- Finger latch at the front of a pool robot's lid. It must snap shut when the lid is pushed down.
- Datum: the latch's pivot, a 3 mm pin along x; y rearward, z up.
- The pin turns in two cheeks whose inner faces are at x ±23.
- Catch: the body's edge, with its face at y 0 and its underside at z −9.5. Two windows, 14 mm wide, lie under it at x ±12.
- A return spring, 7 mm across, pushes up at y 14 with about 4 N; its top is at z 4.9.
- The opening in the lid's surround, the bezel, is about 95 mm wide and ends at y 31, under a gently domed top. It is open at the front, where the bezel's sides begin at y −2.5.
- Stop at rest: the front edge of the bezel's tray, below the paddle, at y 2.5 and z −6.5 to −4.7.
- Swing available: 18°.
- Chlorinated water, sun, wet fingers.
- 30,000 a year.

Lugs, paddle and hook are one acetal moulding, since acetal slides on the catch without grease.

Two barbs, each 12 mm wide, reach 1.8 mm under the catch. They hang about 10 mm below the pin, so 18° of swing draws them forward by roughly 3 mm and frees them. The pin lies almost over the catch, so a pull on the lid hardly turns the latch. The barbs' lower faces lean 23° and ride over the edge when the lid is pushed shut.

The paddle follows the dome and is 2.8 mm thick. Pressed fully, the spring gives about 8 N at 14 mm; a finger 24 mm behind the pin needs 5 N.

The lugs grip the pin in 2.95 mm holes, so it turns in the cheeks and cannot wander out. A peg centres the spring.

The part in build123d (millimetres):

```python
"""Latch, drawn in the robot's coordinates: the pivot, which is the brief's datum, lies at y 36, z 200."""

import math
from build123d import *

WALL, RIB, DRAFT = 2.5, 1.5, 0.6
SEAT_R = 0.4
UP = (0, 0, 1)
DOWN = (0, 0, -1)
RIGHT = (1, 0, 0)
SIDES = (-1, 1)
CROWN = (2000, 265, 218)  # radius, y and z of the top of the dome that lid, rim and deck follow
BAY_FLOOR = 193
CATCH_Y = 36
PIN_TIGHT = 2.95
PADDLE, PADDLE_RADII = [(36.5, 22), (48, 45), (38, 65)], (5, 12, 18)
LATCH_PIN = (CATCH_Y, 200)
LATCH_LUG_X = 22.5
HOOK_W = 44
HOOK_Y = 32
HOOK_TIP = 185.3
BARB_X, BARB_W, BARB_Z, BARB_CATCH = 12, 12, BAY_FLOOR - WALL - 0.3, 1.8  # their ramps lean 23 degrees, so that a push anywhere shuts the lid
TRAY_Z = 195.3
SPRING_Y = 50
SPRING_D = 7
SPRING_TOP = 204.9


def slope(degrees):
    return math.tan(math.radians(degrees))


def ruled(*wires):
    """A straight loft, whose flat sides are true planes."""
    def trued(face):
        if face.geom_type != GeomType.BSPLINE or not face.is_planar:
            return face
        return Face(Wire.make_polygon([edge @ 0 for edge in face.outer_wire().order_edges()]))
    return Solid(Shell([trued(face) for face in Solid.make_loft(list(wires), ruled=True).faces()]))


def creases(part, way, **within):
    """The sharp edges of a solid, outside (way 1) or inside (-1), whose x (to either side), y or z keeps to a value or a span."""
    def lies_within(point):
        place = {"x": abs(point.X), "y": point.Y, "z": point.Z}
        spans = {axis: span if isinstance(span, tuple) else (span, span) for axis, span in within.items()}
        return all(low - 0.02 < place[axis] < high + 0.02 for axis, (low, high) in spans.items())
    first, sharp = {}, []
    for face in part.faces():
        for edge in face.edges():
            other = first.setdefault(edge, face)
            if other is not face and all(lies_within(edge @ f) for f in (0, 0.25, 0.5, 0.75, 1)):
                turn = face.normal_at(edge @ 0.5).cross(other.normal_at(edge @ 0.5)).dot(edge % 0.5)
                sharp += [edge] * (way * turn > 0.5)
    return sharp


def inside_corners(part, **within):
    return creases(part, -1, **within)


def dome(rise=0, crown=CROWN):
    """All that lies under the crowned top, raised by rise."""
    r, y, z = crown
    return Solid.make_sphere(r + rise, Plane((0, y, z - r), x_dir=DOWN, z_dir=RIGHT))


def peg(at, way, d, length, draft=DRAFT):
    """A round boss or core pin that narrows along its way."""
    plane = Plane(at, z_dir=way)
    return Solid.make_cone(d / 2, d / 2 - length * slope(draft), length, plane) if draft else Solid.make_cylinder(d / 2, length, plane)


def pad(at, size, z0, z1, r=0, draft=DRAFT, turn=0, plane=Plane.XY):
    """A rectangle of that size at z0, drawn to z1 and narrowing on its way."""
    def level(z, less):
        w, h = size[0] - 2 * less, size[1] - 2 * less
        with BuildSketch() as section:
            RectangleRounded(w, h, r - less) if r else Rectangle(w, h)
        return plane * (Location((*at, z), turn) * section.face().outer_wire())
    return ruled(level(z0, 0), level(z1, abs(z1 - z0) * slope(draft)))


def rib(a, b, z0, z1, thick=RIB, plane=Plane.XY):
    """A rib from a to b, that thick at its tip z1."""
    root = thick + 2 * abs(z1 - z0) * slope(DRAFT)
    return pad(((a[0] + b[0]) / 2, (a[1] + b[1]) / 2), (math.dist(a, b), root), z0, z1, turn=math.degrees(math.atan2(b[1] - a[1], b[0] - a[0])), plane=plane)


def cut(*solids):
    add(list(solids), mode=Mode.SUBTRACT)


def latch_plan(corners, radii, z0, z1, grow=0, draft=DRAFT):
    """The six-cornered outline of paddle or bezel, drawn from z0 to z1."""
    with BuildSketch(Plane.XY.offset(z0)) as plan:
        Polygon(*corners, *((-x, y) for x, y in reversed(corners)), align=None)
        for (x, y), r in zip(corners, radii):
            fillet([v for v in plan.vertices() if abs(abs(v.X) - x) + abs(v.Y - y) < 0.01], r)
        if grow:
            offset(amount=grow)
    return Solid.extrude_taper(plan.sketch.face(), (0, 0, z1 - z0), draft)


heel = CATCH_Y + 2.45
with BuildPart() as latch:
    add(latch_plan(PADDLE, PADDLE_RADII, 200, 215) & dome(WALL + 0.2))
    fillet(latch.faces().filter_by(GeomType.SPHERE)[0].edges(), 1.2)
    cut(dome(-0.1))
    add(rib((-HOOK_W / 2, HOOK_Y + 1.1), (HOOK_W / 2, HOOK_Y + 1.1), 205.2, HOOK_TIP, 2.2))
    with BuildSketch(*(Plane.YZ.offset(s * BARB_X - BARB_W / 2) for s in SIDES)):
        Polygon((HOOK_Y + 1, BARB_Z), (HOOK_Y + 1, HOOK_TIP), (CATCH_Y - 0.1, HOOK_TIP), (CATCH_Y + BARB_CATCH, BARB_Z - 0.4), (CATCH_Y + BARB_CATCH, BARB_Z), align=None)
    extrude(amount=BARB_W)
    add([rib((s * (LATCH_LUG_X - 1.5), HOOK_Y + 0.5), (s * (LATCH_LUG_X - 1.5), heel + 0.1), 205.6, TRAY_Z - 1.3, 2.7) for s in SIDES])  # their heels stop on the bezel
    add([peg((s * (LATCH_LUG_X - 1.5) - 1.3, *LATCH_PIN), RIGHT, 6.4, 2.6, 0) for s in SIDES])
    add([pad((s * (LATCH_LUG_X - 1.5), LATCH_PIN[0]), (2.6, 6.4), LATCH_PIN[1], 205.8, draft=-DRAFT) for s in SIDES])
    fillet(inside_corners(latch.part, z=(LATCH_PIN[1] + 3, CROWN[2])), SEAT_R)
    add(peg((0, SPRING_Y, SPRING_TOP), UP, SPRING_D + 1, 2.4, -3))
    add(peg((0, SPRING_Y, SPRING_TOP), DOWN, 3.6, 1.6, 10))
    cut(peg((-30, *LATCH_PIN), RIGHT, PIN_TIGHT, 60, 0))

result = latch.part
```
